Terminal post for a school ammeter, two per meter, 200,000 a year. It carries 12 A and may be exposed metal.

Datum: deck surface, z up. The plastic deck has a recess 8.2 mm wide and 0.7 mm deep, then a hexagonal pocket, 5.7 mm across flats at the top and 5.5 mm at its floor at z -10, and a 3.1 mm hole out to z -11.6. Below that come washers, two M3 nuts and a lug, 6.85 mm in all.

Above, a knob screws down by hand with up to 0.5 Nm and clamps with a metal flange 8 mm across. Its thread will follow yours and is 4.6 mm long. It must open by 2.5 mm. The clamp takes a bare wire of 1.5 mm² or a fork with a 6.35 mm slot. A 4 mm banana plug, with a pin of up to 19 mm, enters through the knob and rests on its rim at z 12.2.

The thread has to surround a 4 mm socket and enter a 6.35 mm fork. M6 x 0.75 has a root of 5.08 mm and leaves 0.54 mm of wall; M6 x 1 would leave 0.39 mm. It ends at z 6.2, so 3.3 mm still engages with the knob open by 2.5 mm. The socket is 14 mm deep, which takes the 19 mm pin.

Brass is cold-headed, the neck under the upper thread is turned, its threads are rolled, socket and wire hole are drilled, and it is nickel plated. An 8 mm flange sits in the deck's recess and forms the lower jaw. Above it a 5 mm neck, 2 mm high, has a 1.8 mm cross hole, so a wire goes round or through.

That neck is the weakest section under the clamping force, about 5.2 mm². 0.5 Nm gives a clamping force of roughly 0.5 / (0.2 x 6 mm) = 420 N, or 80 MPa, which is modest for headed brass.

A hexagon of 5.5 mm, down to z -9.8, takes the torque where the pocket closes on it. The M3 tail ends at z -19.5, 1 mm beyond the nuts.

The part in FreeCAD (millimetres):

```python
"""Post."""

from math import cos, radians, sin, tan

import FreeCAD as App
import Part
from FreeCAD import Vector

FLANGE_D, FLANGE_T = 8, 0.4  # width, and height above the deck: the wire lies between this flange and the knob's
FLANGE_SUNK = 0.7  # the post's flange reaches so far into the deck
THREAD_D = 6
POST_L = 5.8
HEX_AF = 5.5
HEX_H = 9.8
POST_TAIL = 19.5
SOCKET_BORE, SOCKET_L = 4, 14  # for a 4 mm banana plug
RELIEF_D, RELIEF_L, WIRE_HOLE = 5, 2, 1.8  # a 1.5 mm2 wire goes round the neck or through it
POST_TOP = FLANGE_T + POST_L


def turned(*profile):
    """A body of revolution about z, from (r, z) points."""
    points = [Vector(x, 0, z) for x, z in profile]
    face = Part.Face(Part.makePolygon(points + points[:1]))
    return face.revolve(Vector(0, 0, 0), Vector(0, 0, 1), 360)


relief, r = FLANGE_T + RELIEF_L, THREAD_D / 2
post = turned((0, -POST_TAIL), (1.2, -POST_TAIL), (1.5, 0.3 - POST_TAIL), (1.5, -FLANGE_SUNK), (FLANGE_D / 2, -FLANGE_SUNK), (FLANGE_D / 2, FLANGE_T),
              (RELIEF_D / 2, FLANGE_T), (RELIEF_D / 2, relief), (r, relief), (r, POST_TOP - 0.4), (r - 0.4, POST_TOP), (0, POST_TOP))
hex_r = HEX_AF / 2 / cos(radians(30))
corners = [Vector(hex_r * cos(radians(a)), hex_r * sin(radians(a)), 0) for a in range(0, 360, 60)]
hexagon = Part.Face(Part.makePolygon(corners + corners[:1])).extrude(Vector(0, 0, -HEX_H))
post = post.fuse(hexagon)

r = SOCKET_BORE / 2
socket = turned((0, 0), (r + 0.2, 0), (r, -0.2), (r, -SOCKET_L), (0, -SOCKET_L - r / tan(radians(59))))
post = post.cut(socket.translated(Vector(0, 0, POST_TOP)))

wire_hole = Part.makeCylinder(WIRE_HOLE / 2, FLANGE_D, Vector(0, -FLANGE_D / 2, FLANGE_T + RELIEF_L / 2), Vector(0, 1, 0))
post = post.cut(wire_hole)

result = post.removeSplitter()
Part.show(result)
```
